Join a gearmotor to the worm housing of a prosthetic shoulder, in line and inside a tube of 23 mm bore. z = 0 is the housing's end face, positive into the housing.

**Housing:** a 12 mm bore, 7 mm deep; two reamed 2.52 mm holes, 5.5 mm deep, on a 17 mm circle at 0° and 180°; two radial 2.7 mm holes at 90° and 270°, at z = 3.7. The worm's end, 7.9 mm wide, starts at z = 7. Its set screw meets the motor shaft at z = 13.

**Motor:** 22 mm case; centring boss 8.48 mm wide and 1.5 mm high; three M2 threads, 4 mm deep, on a 17 mm circle at 30°, 150° and 270°; 4 mm shaft, 20 mm long, with a flat on its last 8 mm.

It transmits 2 N m both ways. One a year.

Both neighbours centre on round features, so the adapter is a turned stainless flange with a spigot. The spigot is 11.97 mm for the 12 mm bore and ends at z = 6.5, half a millimetre short of the worm. An 8.5 mm recess takes the motor's boss, and a 5.5 mm bore clears the shaft.

The flange is 22 mm across, to pass the tube, and 3 mm thick. The set screw then meets the shaft 16 mm from the motor's face, on the flat. Countersunk M2 screws hold the motor from the housing side. A 10.4 mm undercut behind the spigot lets the flange seat squarely on the housing.

Two dowels pressed into the flange take the torque: 2 N m / 17 mm = 118 N each. That leaves the two radial M2.5 screws, tapped into the spigot, only to keep the adapter in.

The part in build123d (millimetres):

```python
"""Motor adapter. The housing's end face, the brief's z = 0, lies at z = -50 here; +z runs into the housing."""

import math
from build123d import *

DOWN = (Align.CENTER, Align.CENTER, Align.MAX)
TO_X = Rot(0, 90, 0)
CLEAR = {1.6: 1.8, 2: 2.2, 2.5: 2.7, 3: 3.3, 4: 4.4, 5: 5.3}
SINK = 2.24  # countersink for ISO 10642, in screw diameters
DOWEL_GRIP = 0.02


def circle_of(pcd, count, start=0):
    """Points evenly spaced on a bolt circle."""
    return [polar(pcd / 2, start + 360 * k / count) for k in range(count)]


def polar(r, angle):
    return (r * math.cos(math.radians(angle)), r * math.sin(math.radians(angle)))


def half_section(outer, inner=None):
    """Half section of a turned piece. Both profiles are (diameter, z), from the same end."""
    inner = inner or [(0, outer[0][1]), (0, outer[-1][1])]
    with BuildSketch(Plane.XZ) as sketch:
        with BuildLine():
            Polyline(*[(d / 2, z) for d, z in [*outer, *inner[::-1]]], close=True)
        make_face()
    return sketch.sketch


def plain(d, z0, z1, edge=0.0):
    """Profile of one diameter from z0 to z1 with both edges broken; a negative edge for a bore."""
    step = math.copysign(edge, z1 - z0)
    return [(d - 2 * edge, z0), (d, z0 + step), (d, z1 - step), (d - 2 * edge, z1)] if edge else [(d, z0), (d, z1)]


def drill(places, d, depth, sink=0.0, bore=None):
    """Holes that run down -z of each place, with a countersink of that diameter or a counterbore (diameter, depth)."""
    with Locations(*places):
        Cylinder(d / 2, depth, align=DOWN, mode=Mode.SUBTRACT)
        if sink:
            Cone(d / 2, sink / 2, (sink - d) / 2, align=DOWN, mode=Mode.SUBTRACT)
        if bore:
            Cylinder(bore[0] / 2, bore[1], align=DOWN, mode=Mode.SUBTRACT)


def on_top(points, z):
    return [Pos(x, y, z) for x, y in points]


def radial(r, angle, z):
    """A place on a cylinder about z, its own z pointing outward."""
    return Rot(0, 0, angle) * Pos(r, 0, z) * TO_X


SPIGOT_D = 22.85
HOUSING_END = -50
ADAPTER_SEAT, ADAPTER_SEAT_Z = 12, HOUSING_END + 7
LIFT_MOTOR_Z, LIFT_MOTOR, LIFT_MOTOR_BOSS, LIFT_MOTOR_BOLTS = HOUSING_END - 3, (22, 76), 8.5, circle_of(17, 3, 30)
MOTOR_ADAPTER_OUT = [*plain(LIFT_MOTOR[0], LIFT_MOTOR_Z, HOUSING_END), *plain(10.4, HOUSING_END, HOUSING_END + 1.5),  # an undercut, so that the flange seats squarely
                     *plain(ADAPTER_SEAT - 0.03, HOUSING_END + 1.5, ADAPTER_SEAT_Z - 0.8), (ADAPTER_SEAT - 0.6, ADAPTER_SEAT_Z - 0.5)]
MOTOR_ADAPTER_IN = [*plain(LIFT_MOTOR_BOSS, LIFT_MOTOR_Z, LIFT_MOTOR_Z + 2), *plain(5.5, LIFT_MOTOR_Z + 2, MOTOR_ADAPTER_OUT[-1][1])]
ADAPTER_DOWEL = (2.5, 8)
ADAPTER_DOWELS = circle_of(17, 2)
ADAPTER_SCREWS = [radial(SPIGOT_D / 2, a, HOUSING_END + 3.7) for a in (90, 270)]

with BuildPart() as adapter:
    revolve(half_section(MOTOR_ADAPTER_OUT, MOTOR_ADAPTER_IN), Axis.Z)
    drill(on_top(LIFT_MOTOR_BOLTS, HOUSING_END), CLEAR[2], 3, SINK * 2)
    drill(on_top(ADAPTER_DOWELS, HOUSING_END), ADAPTER_DOWEL[0] - DOWEL_GRIP, 3)
    drill(ADAPTER_SCREWS, 2.5, SPIGOT_D / 2)

result = adapter.part
```
